A plastic cable chain runs to and fro above a sheet tray. Where it sags, it comes down across the tray's bare end and would catch or wear through. Design a shoe for each end of the tray.

Take the tray's end as y = 0, inward positive, and its middle as x = 0. The tray's floor is flat for 142 between its bends. Two screw holes for M5 button heads are at x = ±30, y = 8; the heads are 9.5 across and 2.8 high, and a driver needs 12. Beyond the end, 25 is free. The taut chain passes 72 above the floor.

The chain is 116 wide and rides on side links 7 thick at its edges. It slides at up to 1 m/s with about 100 N on the shoe, in either direction, over 6.5 m of travel. There is no lubrication, and some fine chips. Eighty a year.

The chain arrives from both directions, so the shoe has a ramp on each side: 5 high at 30 degrees, above a 3 mm upright edge. Between the ramps a flat about 33 long carries the links.

I make it of acetal, which slides dry against nylon. It is 140 wide, 1 clear of the tray's bends each side, so the 116 mm chain can wander without dropping off. At 50 long and centred on the screws it reaches 17 past the tray's end and covers the sheet's edge.

The height of 8 leaves room to sink the screws: 13 mm counterbores, 4 deep, put the heads about 1.2 below the surface. They lie between x = 23 and 37, well inside the side links' tracks at 51 to 58.

It is sawn from flat bar; ramps and counterbores are routed, and the holes drilled in a jig.

The model, in CadQuery:

```python
"""Glide shoe. Ramps the chain over an end of the tray.

The origin is on the tray's floor, midway between the screws: y = 0 here is y = 8 from the tray's end.
"""

from math import radians, tan
import cadquery as cq

SHOE = (140, 50, 8)
SHOE_BEVEL = (5, 30)
SHOE_HOLE = 30
SHOE_SUNK = 4
CLEAR = {3: 3.4, 4: 4.5, 5: 5.5, 6: 6.6, 8: 9, 10: 11, 12: 13.5}


(width, length, height), (rise, angle) = SHOE, SHOE_BEVEL
half = [(length / 2, 0), (length / 2, height - rise), (length / 2 - rise / tan(radians(angle)), height)]
part = (
    cq.Workplane("YZ")
    .polyline(half + [(-y, z) for y, z in half[::-1]])
    .close()
    .extrude(width / 2, both=True)
    .faces(">Z")
    .workplane(origin=(0, 0, height))
    .pushPoints([(-SHOE_HOLE, 0), (SHOE_HOLE, 0)])
    .cboreHole(CLEAR[5], 13, SHOE_SUNK)
)

result = part
```
